A toy beetle's leg has to turn a tiny crank motion into a step. Datum: centre of the crank's cup, taken at the middle of its circle; distances outward.
- Cup: 2.28 mm across, open outward, flaring from 0.55 mm out to 3.0 mm across at its mouth, 1.45 mm out. It circles upright at 0.6 mm radius, about 450 rpm.
- Body slots above and below, 2.08 mm wide fore-and-aft, from 1.5 to 4.35 mm out (to 7.45 mm below), ending 3.8 mm from the cup's height. They may guide the leg.
- Body window from 6.4 to 9.4 mm out, 3.28 mm high and 4.6 mm wide, with a flat floor and roof. The way in from there to the cup is 4.0 mm wide and 4.3 mm high.
- The body parts at the cup's height: the leg is laid in the lower half and slid into the cup, and the upper half shuts it in.
- Floor: 19 mm below the cup.
- Step: at least 10 mm long and 2.5 to 3.5 mm high.
- Reach: 39 mm at most.
- Loads at the foot: 3.7 N up, or 2 N fore-and-aft, without lasting bend.
- 200,000 a year.

One acetal moulding does the work of a linkage. Its 2.2 mm ball follows the cup. A 2 mm upright trunnion, 3 mm out, slides in the slots and sets the sweep. A 3.2 mm rocker, 8.7 mm out, lies between the window's floor and roof and sets the lift.

With the foot 31 mm out, the step is 1.2 × 28 / 3 = 11.2 mm long and 1.2 × 22.3 / 8.7 = 3.1 mm high. A rocker at the window's inner end would lift the foot 4.6 mm, too much.

The blade is 1.5 mm thick and deepest near the body. The upward load gives about 36 MPa beside the rocker. The fore-and-aft load also twists the blade, and reaches about 52 MPa. Acetal yields near 65 MPa and slides well, while ABS would yield. The root is 2.2 mm thick at the trunnion and thins outward, so that it can swing inside the window.

CAD program (FreeCAD, mm):

```python
"""Middle leg."""

import math
import FreeCAD as App
import Part
from FreeCAD import Vector

SEAM_Z = 19  # height of the hips, the cranks and the chassis seam
LEG_PITCH = 14.4
LEG_THICK, LEG_EDGE_R, FOOT_R = 1.5, 0.5, 0.7
MIDDLE_LEG = dict(shoulder=(14.0, 2.0), knee=(23.1, -4.1), foot=31.0, hollow=(21.4, -5.6), armpit=(12.1, -1.5))
THROW, BALL_Y, BALL_D = 0.6, 5.6, 2.2
SWEEP_ARM, LIFT_ARM = 3.0, 8.7  # from the ball to the trunnion and to the rocker
STUB = [(0.6, 0.92), (2.9, 1.35)]  # outward, radius
ROOT_THICK, ROOT_DEEP, HIP_DEEP = 2.2, 2.6, 2.9
ROOT_TAPER, ROOT_END, ROCKER_THICK = 6.0, 11.8, 1.65  # the root thins toward the window, in which the leg sweeps
TRUNNION_D, TRUNNION_LENGTH, TRUNNION_LEAD, ROCKER_D = 2.0, 6.5, 0.4, 3.2
CRANK_TEETH = 39
LEGS = [(-LEG_PITCH, 0), (0, 19), (LEG_PITCH, 0)]  # x, and the teeth by which the crank is set on: half a turn for the middle one
STANCE = {-1: -25, 1: 85}  # the outer cranks' angle, left and right: it stands on two left feet and one right


def polar(r, degrees):
    return r * math.cos(math.radians(degrees)), r * math.sin(math.radians(degrees))


def crank_angle(way, teeth):
    return STANCE[way] - way * teeth * 360 / CRANK_TEETH


def round_corner(before, corner, after, r):
    """Start, middle and end of the arc that rounds a corner."""
    back = (before - corner).normalize()
    ahead = (after - corner).normalize()
    half = back.getAngle(ahead) / 2
    reach = r / math.tan(half)
    middle = corner + (back + ahead).normalize() * (r / math.sin(half) - r)
    return corner + back * reach, middle, corner + ahead * reach


def rounded_rectangle(y, thick, deep, r):
    """A wire across the leg at y: thick along x, deep along z."""
    x, z = thick / 2, deep / 2
    corners = [Vector(x, y, z), Vector(-x, y, z), Vector(-x, y, -z), Vector(x, y, -z)]
    arcs = [round_corner(corners[i - 1], corners[i], corners[(i + 1) % 4], r) for i in range(4)]
    edges = []
    for i in range(4):
        edges.append(Part.Arc(*arcs[i]).toShape())
        edges.append(Part.LineSegment(arcs[i][2], arcs[(i + 1) % 4][0]).toShape())
    return Part.Wire(edges)


def leg_pose(angle):
    """Where a right leg lies at that angle of its crank: the ball end, then lift and sweep."""
    along, down = polar(THROW, angle)
    sweep_angle = math.asin(along / SWEEP_ARM)
    lift = math.asin(down / LIFT_ARM / math.cos(sweep_angle))
    turn = App.Rotation(Vector(1, 0, 0), math.degrees(lift)) * App.Rotation(Vector(0, 0, 1), math.degrees(sweep_angle))
    return App.Placement(Vector(along, BALL_Y, SEAM_Z - down), turn)


def leg_root():
    """The part of a leg that lies in the chassis."""
    half = TRUNNION_LENGTH / 2
    trunnion = Part.makeCylinder(TRUNNION_D / 2, TRUNNION_LENGTH, Vector(0, SWEEP_ARM, -half))
    trunnion = trunnion.makeChamfer(TRUNNION_LEAD, [e for e in trunnion.Edges if isinstance(e.Curve, Part.Circle)])

    neck = math.degrees(math.asin(STUB[0][0] / (BALL_D / 2)))
    bottom, side, top = (Vector(*polar(BALL_D / 2, a), 0) for a in (-90, (neck - 90) / 2, neck))
    bottom.x = 0
    ball = Part.Arc(bottom, side, top).toShape()
    outline = Part.makePolygon([
        top,
        Vector(STUB[1][1], STUB[1][0], 0),
        Vector(STUB[1][1], SWEEP_ARM + 0.3, 0),
        Vector(0.9, SWEEP_ARM + 1.8, 0),
        Vector(0, SWEEP_ARM + 1.8, 0),
        bottom,
    ])
    profile = Part.Face(Part.Wire([ball] + outline.Edges))
    stub = profile.revolve(Vector(0, 0, 0), Vector(0, 1, 0), 360)

    sections = [
        rounded_rectangle(y, thick, ROOT_DEEP - 0.1, LEG_EDGE_R)
        for y, thick in ((SWEEP_ARM, ROOT_THICK), (ROOT_TAPER, ROOT_THICK), (ROOT_END, LEG_THICK - 0.1))
    ]
    root = Part.makeLoft(sections, True, True)
    rocker = Part.makeCylinder(ROCKER_D / 2, ROCKER_THICK, Vector(-ROCKER_THICK / 2, LIFT_ARM, 0), Vector(1, 0, 0))
    return root.fuse(rocker).fuse([trunnion, stub]).removeSplitter()


def leg(standing, shoulder, knee, foot, hollow, armpit):
    """standing: the crank's angle at which the foot is on the floor as drawn."""
    pose, root = leg_pose(standing), leg_root()
    level, above = (pose.multVec(Vector(0, foot, z)).z for z in (0, 1))
    shoulder, knee, hollow, armpit = (Vector(0, *p) for p in (shoulder, knee, hollow, armpit))
    toe = Vector(0, foot, (FOOT_R - level) / (above - level))
    down = (toe - (knee + hollow) * 0.5).normalize()
    across = Vector(0, -down.z, down.y) * FOOT_R
    neck = [
        Vector(0, LIFT_ARM, -HIP_DEEP / 2),
        Vector(0, SWEEP_ARM, -ROOT_DEEP / 2),
        Vector(0, SWEEP_ARM, ROOT_DEEP / 2),
        Vector(0, LIFT_ARM, HIP_DEEP / 2),
    ]
    corners = [toe - across, hollow, armpit, *neck, shoulder, knee, toe + across]

    edges = []
    start = corners[0]
    for before, corner, after in zip(corners, corners[1:], corners[2:]):
        if corner.y > SWEEP_ARM + 1:
            arc = round_corner(before, corner, after, 1.2)
            edges.append(Part.LineSegment(start, arc[0]).toShape())
            edges.append(Part.Arc(*arc).toShape())
            start = arc[2]
        else:
            edges.append(Part.LineSegment(start, corner).toShape())
            start = corner
    edges.append(Part.LineSegment(start, corners[-1]).toShape())
    edges.append(Part.Arc(toe + across, toe + down * FOOT_R, toe - across).toShape())

    blade = Part.Face(Part.Wire(edges)).translated(Vector(-LEG_THICK / 2, 0, 0))
    part = blade.extrude(Vector(LEG_THICK, 0, 0))
    rims = [e for e in part.Edges if abs(abs(e.CenterOfMass.x) - LEG_THICK / 2) < 1e-5]
    part = part.makeFillet(LEG_EDGE_R, rims)
    return part.fuse(root).removeSplitter()


result = leg(crank_angle(1, LEGS[1][1]), **MIDDLE_LEG)
Part.show(result)
```
